- Upper wire of a track for a sliding cooking grate. It stops the grate from tipping when drawn out.
- Datum: middle of the track's lower wire, on its centre line.
- Lower wire: 5 mm, running 128 to front and back, 20 in from the faces of two uprights. At each end a 5 mm leg rises beside the upright; its centre is 2.7 off the face at height 6 and 5.3 off at height 20, where it starts to bend into the upright. The guard is welded to these legs.
- Grate: its 5 mm rear wire slides on the lower wire. Fully drawn, it stands 34 in front of the middle, 94 behind the point where the grate pivots. Tilt from play: 2° at most.
- To come right out, the grate climbs over its stop at a slope of 8 in 12, and the rear wire must be free to follow.
- Upward push: 36 N. Smoke at 120 °C.
- Eight per smoker, 240,000 a year.

The grate needs a close guard where it stops, and room elsewhere. So the wire runs 22 above the track at its ends, leaving 17 clear, and drops by 9 over the middle 72 mm. There the gap is 8. With a 5 mm grate wire in it, 3 mm of play is left: atan(3/94) = 1.8°.

The ramps fall 9 in 13.5, the same slope as the grate's climb, so the rear wire can rise as the grate lifts out.

I bend it from 5 mm drawn C10C wire on a wire former, in one piece. Its ends turn toward the uprights at ±123, where they lie against the legs and are resistance welded. As a beam between them it sees 36 × 89 × 157 / 246 / 12.3 = 166 MPa, so I order wire that yields at 450. It is powder coated with its track.

CAD program (FreeCAD, mm):

```python
"""Grate guard.

x runs along the track, y up and z toward the uprights, whose faces are at z = 0.
The datum, the middle of the track's lower wire, is at (0, -26, -20).
"""

import math

import FreeCAD as App
import Part
from FreeCAD import Vector

UPRIGHT_Y = 128
GRATE_D = 5
DIP_RAMP = 12
DIP_H = 8
WIRE_D, WIRE_R, TRACK_GAP = 5, 5, 22
GRATE_LIFT, PINCH_Y = 3, 36  # a guard's middle comes down to GRATE_LIFT over a drawn grate's rear wire
HOOK_DROP = 26
GRATE_REACH = 20  # the grates' tracks


def both_ends(half):
    """A wire's path from its half at +x."""
    return half + [(-x, y, z) for x, y, z in reversed(half)]


def guard_path(reach, toe, *middle):
    """The upper wire of a track, which keeps what slides from tipping."""
    x, y = UPRIGHT_Y - WIRE_D, TRACK_GAP - HOOK_DROP
    return both_ends([(x + toe * (WIRE_D - 0.5), y, -1), (min(x, UPRIGHT_Y - toe * reach), y, -reach), *middle])


def grate_guard_path():
    """Its middle holds a drawn grate level. It rises again as steeply as the grate's dip, so that the grate lifts out over its stop."""
    y, drop = TRACK_GAP - HOOK_DROP, TRACK_GAP - WIRE_D - GRATE_D - GRATE_LIFT
    return guard_path(GRATE_REACH, 0, (PINCH_Y + drop * DIP_RAMP / DIP_H, y, -GRATE_REACH), (PINCH_Y, y - drop, -GRATE_REACH))


def rounded_wire(points, r):
    """A line through the points, with its corners rounded to r."""
    edges = []
    start = points[0]
    for before, corner, after in zip(points, points[1:], points[2:]):
        a = (before - corner).normalize()
        b = (after - corner).normalize()
        half_angle = a.getAngle(b) / 2
        setback = r / math.tan(half_angle)
        arc_start = corner + a * setback
        arc_mid = corner + (a + b).normalize() * (r / math.sin(half_angle) - r)
        arc_end = corner + b * setback
        edges.append(Part.LineSegment(start, arc_start).toShape())
        edges.append(Part.Arc(arc_start, arc_mid, arc_end).toShape())
        start = arc_end
    edges.append(Part.LineSegment(start, points[-1]).toShape())
    return Part.Wire(edges)


path = [Vector(*p) for p in grate_guard_path()]
d = WIRE_D
r = WIRE_R

line = rounded_wire(path, r)
profile = Part.Wire([Part.Circle(path[0], path[1] - path[0], d / 2).toShape()])

result = line.makePipeShell([profile], True, False)
Part.show(result)
```
